Floor of a drone's battery cage, which also bears the water lance below it. Datum: the aircraft's centre, x forward.

- Hangs from four corner blocks with M3 threads at x = ±85, y = ±63.
- Side walls: inner faces at y = ±68. Front wall: inner face at x = 98. The rear is open.
- Battery: 6 kg, 206 x 112 mm, centred at x = -17, on a foam pad, held by two straps 20 mm wide.
- Battery stops above, with M3 threads at x = 93 and -127, y = ±22.
- Lance hangers below, with M3 threads at x = 82 and -38, y = ±10.
- The hose pulls 197 N down on the rear hanger; a heavy landing doubles the battery's weight.
- Wet outdoor use, 200 a year.

The rear hanger's pull lands far from the corner blocks, so bending decides this plate. I choose 7075-T6, 3 mm thick, laser-cut flat and then black anodised, since bare 7075 pits in the wet.

The worst section runs through the middle pair of windows, where 67.6 mm of width remains. Hose and battery together bring about 7.5 N m there, and 7,500 / 101 mm³ gives roughly 74 MPa, which 7075 carries easily.

The plate is 135.6 mm wide, 0.2 mm clear of each side wall. It meets the front wall at x = 98 without a gap, and runs back to x = -133 to hold the rear stop. All twelve screw holes are 3.4 mm.

Four slots, 25 x 4 mm, let the straps pass close against the battery's sides at x = -58 and 22. Six windows of 28 x 34 mm save weight, placed clear of the screws and strap slots so that each load still meets solid plate.

The part in OpenSCAD (millimetres):

```openscad
// Cage floor.

$fn = 96;

CLEAR_3 = 3.4;
CAGE_X = 98;
CAGE_Y = 68;
BLOCK = 10;
BLOCK_UP_AT = 13;
FLOOR_TAIL = -133;
FLOOR_T = 3;
BATTERY = [206, 112, 112];
BATTERY_X = -17;
STOP_BAR = [10, 60, 15];
STOP_PAD_T = 2;
STOP_SCREW_Y = 22;
STRAP_XS = [-58, 22];
STRAP_W = 20;
STRAP_T = 1.5;
HANGER_XS = [-38, 82];
HANGER_SCREW_Y = 10;
BOTH = [-1, 1];
BLOCK_HOLES = [for (i = BOTH, j = BOTH) [i * (CAGE_X - BLOCK_UP_AT), j * (CAGE_Y - BLOCK / 2)]];
HANGER_HOLES = [for (x = HANGER_XS, s = BOTH) [x, s * HANGER_SCREW_Y]];
STOP_XS = [for (s = BOTH) BATTERY_X + s * ((BATTERY[0] + STOP_BAR[0]) / 2 + STOP_PAD_T)];
STOP_HOLES = [for (x = STOP_XS, s = BOTH) [x, s * STOP_SCREW_Y]];

module rounded_rectangle(size, r) {
    offset(r = r)
        square([size[0] - 2 * r, size[1] - 2 * r], center = true);
}

module slot(length, width) {
    hull()
        for (s = BOTH)
            translate([s * (length - width) / 2, 0])
                circle(d = width);
}

module plate() {
    linear_extrude(height = FLOOR_T)
        difference() {
            translate([(FLOOR_TAIL + CAGE_X) / 2, 0])
                rounded_rectangle([CAGE_X - FLOOR_TAIL, 2 * CAGE_Y - 0.4], 3);

            for (p = concat(BLOCK_HOLES, HANGER_HOLES, STOP_HOLES))
                translate(p)
                    circle(d = CLEAR_3);

            for (x = STRAP_XS, j = BOTH)
                translate([x, j * (BATTERY[1] + STRAP_T) / 2])
                    slot(STRAP_W + 5, 4);

            for (x = [-96, -8, 52], j = BOTH)
                translate([x, j * 46 / 2])
                    rounded_rectangle([28, 34], 6);
        }
}

plate();
```
